A servo of 1.2 N m drives a robot finger through this crank and a flat push rod; the crank's throw is fixed at 6.6 mm by the linkage, and the rod force reaches 380 N. Heights are from the servo's face: the output spline has 25 teeth, 3.95 mm over the tips and 3.45 mm at the roots, with a shoulder at 0.3 mm and its end at 4.2 mm; a retaining screw seats at 5.3 mm and centres itself by a shank of 3.98 mm, 0.8 mm long; a fixed bush begins at 5.5 mm. The rod is 2 mm thick, centred at 2.8 mm, with a 5.2 mm eye on a 2.515 mm pin, and passes close beside the hub at the end of the stroke. Five go in each hand, 750 a year.

A pin held on one side only would tilt under 380 N, so the crank is a fork. Two cheeks, each 1.4 mm thick, hold the pin either side of a 2.2 mm slot, which leaves the rod 0.1 mm a side. The pin presses on the cheeks with 380 / (2 × 1.4 × 2.5) = 54 MPa.

The slot runs right round the hub and leaves a neck of 5 mm, because the rod needs that room at the end of its stroke. The wall over the spline is then only 0.5 mm. The neck passes roughly half the torque to the upper cheek, at about 41 MPa in shear, so it is enough in 42CrMo4.

Outline, holes and fork are milled in one holding, which keeps the pin square to the hub. The spline is broached. From 4.3 mm up, a 4 mm bore centres the retaining screw. The hub is 6 mm across and the eye 5 mm, and the crank is 5 mm thick overall, from the servo's shoulder to the screw's seat.

The model, in build123d:

```python
"""Crank. Forked: its pin is held on both sides of the rod."""

import cmath
import math
from build123d import *

def polar(radius, degrees):
    return cmath.rect(radius, math.radians(degrees))


PIVOT = 2.5
SPLINE_D = 3.95
SPLINE_ROOT_D = 3.45
SPLINE_TEETH = 25
SPLINE_TOP = 4.2
SPLINE_PLAY = 0.01
SHOULDER_H = 0.3
OUTPUT_TOP = 5.3
OUTPUT_PILOT_D = 4
CRANK_R = 6.6
CRANK_HUB_D = 6
CRANK_NECK_D = 5
CRANK_EYE_D = 5
CRANK_SLOT = 2.2
ROD_Z = (SHOULDER_H + OUTPUT_TOP) / 2
FAR = 60


def xy(point):
    return point.real, point.imag


def heading(point):
    return math.degrees(cmath.phase(point))


def outline(*corners):
    """A face through corners (x, y) or (x, y, radius)."""
    with BuildSketch() as shape:
        with BuildLine():
            Polyline([c[:2] for c in corners], close=True)
        make_face()
        for x, y, radius in (c for c in corners if len(c) == 3):
            fillet(shape.vertices().sort_by_distance((x, y, 0))[0], radius)
    face = shape.sketch.face()
    return face if face.normal_at().Z > 0 else -face


def rod(diameter, start, end):
    way = Vector(end) - Vector(start)
    return Solid.make_cylinder(diameter / 2, way.length, Plane(start, z_dir=way))


def cross_hole(point, diameter, z0=-FAR, z1=FAR):
    return rod(diameter, (*xy(point), z0), (*xy(point), z1))


def lever(hub_d, eye, eye_d):
    """A hub at the origin and an eye, with the web between them."""
    lean = math.degrees(math.acos((hub_d - eye_d) / 2 / abs(eye)))
    left, right = polar(1, heading(eye) + lean), polar(1, heading(eye) - lean)
    with BuildSketch() as shape:
        Circle(hub_d / 2)
        with Locations(xy(eye)):
            Circle(eye_d / 2)
        add(outline(xy(left * hub_d / 2), xy(right * hub_d / 2), xy(eye + right * eye_d / 2), xy(eye + left * eye_d / 2)))
    return shape.sketch


def spline_outline(play=0.0):
    return [xy(polar((SPLINE_ROOT_D if k % 2 else SPLINE_D) / 2 + play, k * 180 / SPLINE_TEETH)) for k in range(2 * SPLINE_TEETH)]


def output_bore():
    """The spline, and the seat that centres the output screw."""
    return [Solid.extrude(outline(*spline_outline(SPLINE_PLAY)), (0, 0, OUTPUT_TOP)), cross_hole(0j, OUTPUT_PILOT_D, SPLINE_TOP + 0.1, FAR)]


with BuildPart() as crank:
    extrude(Plane.XY.offset(SHOULDER_H) * lever(CRANK_HUB_D, complex(CRANK_R), CRANK_EYE_D), OUTPUT_TOP - SHOULDER_H)
    with BuildSketch(Plane.XY.offset(ROD_Z)):
        Circle(FAR)
        Circle(CRANK_NECK_D / 2, mode=Mode.SUBTRACT)
    extrude(amount=CRANK_SLOT / 2, both=True, mode=Mode.SUBTRACT)
    add([*output_bore(), cross_hole(complex(CRANK_R), PIVOT)], mode=Mode.SUBTRACT)

result = crank.part
```
